- Parks a tonearm beside the platter, whether its lift is up or down.
- Datum: top of the 6 mm arm plate, and the vertical plane through the parked arm.
- The arm is a 14 mm round of magnetic steel here, 58 mm from its pivot. Its axis is 19.5 mm above the plate when lifted and 1.9 mm lower when let down.
- It leaves sideways, toward the platter, once it has been lifted.
- The plate reaches 2.5 mm toward the platter and 11 mm away from it.
- A brush of 0.5 N at the headshell, 239 mm from the pivot, must not free it. That is 2.1 N at the rest.
- Visible, handled daily; 200 a year.

A C-shaped hook open toward the platter meets both positions. Its mouth is 14.9 mm high, so the lifted 14 mm arm passes with 0.6 mm above and 0.3 mm below. Let down, the arm drops into a hollow 1.6 mm deeper than the lower lip, which the nearly balanced arm could still climb.

So it needs a hold at both heights. A 4 x 3 mm disc magnet is glued into a hole through the back wall, flush with the pocket and midway between the two heights. I expect about 3 N at the rest, to be tested.

The piece is milled from aluminium 6061, which doesn't divert the magnet's field, and polished. Its profile is 5.5 mm thick with a 3.5 mm back wall. The foot is 13 mm long, fits the plate and has two M2 threads for screws from below.

CAD program (CadQuery, mm):

```python
"""Arm rest."""

import math
import cadquery as cq

PITCH = {2: 0.4, 2.5: 0.45, 3: 0.5, 4: 0.7, 5: 0.8}  # ISO coarse threads
PLATE_Z = 27
PLATE_T = 6
PLATE_TOP = PLATE_Z + PLATE_T
AXIS_Z, OFFSET, LIFTED = 51, 20, 1.6
COLLAR_D = 14
SMALL_TAP = 4.5
REST_Y, REST_T = -58, 5.5
REST_SCREWS = (0, 7)
CATCH_D = 4
RISE = math.sin(math.radians(LIFTED)) * math.cos(math.radians(OFFSET))  # of the lifted arm, per mm of its length
REST_Z = AXIS_Z - REST_Y * RISE - PLATE_TOP
CATCH_AT = (COLLAR_D / 2, 0, REST_Z - 1)  # in the rest, midway between the lifted and the lowered arm


def tapped(body, places, d, depth, pitch=None):
    """Blind threads, drilled three pitches deeper."""
    pitch = pitch or PITCH[d]
    thread = cq.Workplane("XY").pushPoints(places).circle(d / 2).extrude(depth)
    drill = cq.Workplane("XY").pushPoints(places).circle((d - pitch) / 2).extrude(depth + 3 * pitch)
    return body.cut(thread).cut(drill)


r, z = COLLAR_D / 2, REST_Z
high, low = z + 0.6, z - 1.9  # centres of the slot's round ends
lip = z - r - 0.3

rest = (
    cq.Workplane("XZ")
    .moveTo(-2.5, 0)
    .lineTo(r + 3.5, 0)
    .lineTo(r + 3.5, z + r + 4.3)
    .lineTo(-3, z + r + 4.3)
    .lineTo(-3, high + r)
    .lineTo(0, high + r)
    .threePointArc((r * math.sqrt(0.5), high + r * math.sqrt(0.5)), (r, high))
    .lineTo(r, low)
    .threePointArc((0, low - r), (-math.sqrt(r**2 - (low - lip) ** 2), lip))
    .lineTo(-6, lip)
    .lineTo(-6, z - r - 4)
    .lineTo(-2.5, z - r - 7.5)
    .close()
    .extrude(REST_T / 2, both=True)
)
for x, y, radius in (
    (r + 3.5, z + r + 4.3, 9),
    (-3, z + r + 4.3, 1.5),
    (-3, z + r + 0.6, 1.5),
    (-6, lip, 0.5),
    (-6, z - r - 4, 1.5),
    (-2.5, z - r - 7.5, 3),
):
    rest = rest.edges("|Y").edges(cq.selectors.NearestToPointSelector((x, 0, y))).fillet(radius)

rest = tapped(rest, [(x, 0) for x in REST_SCREWS], 2, SMALL_TAP)
rest = rest.cut(
    cq.Workplane("YZ", origin=CATCH_AT).workplane(offset=-1).circle((CATCH_D + 0.05) / 2).extrude(5)
)

result = rest
```
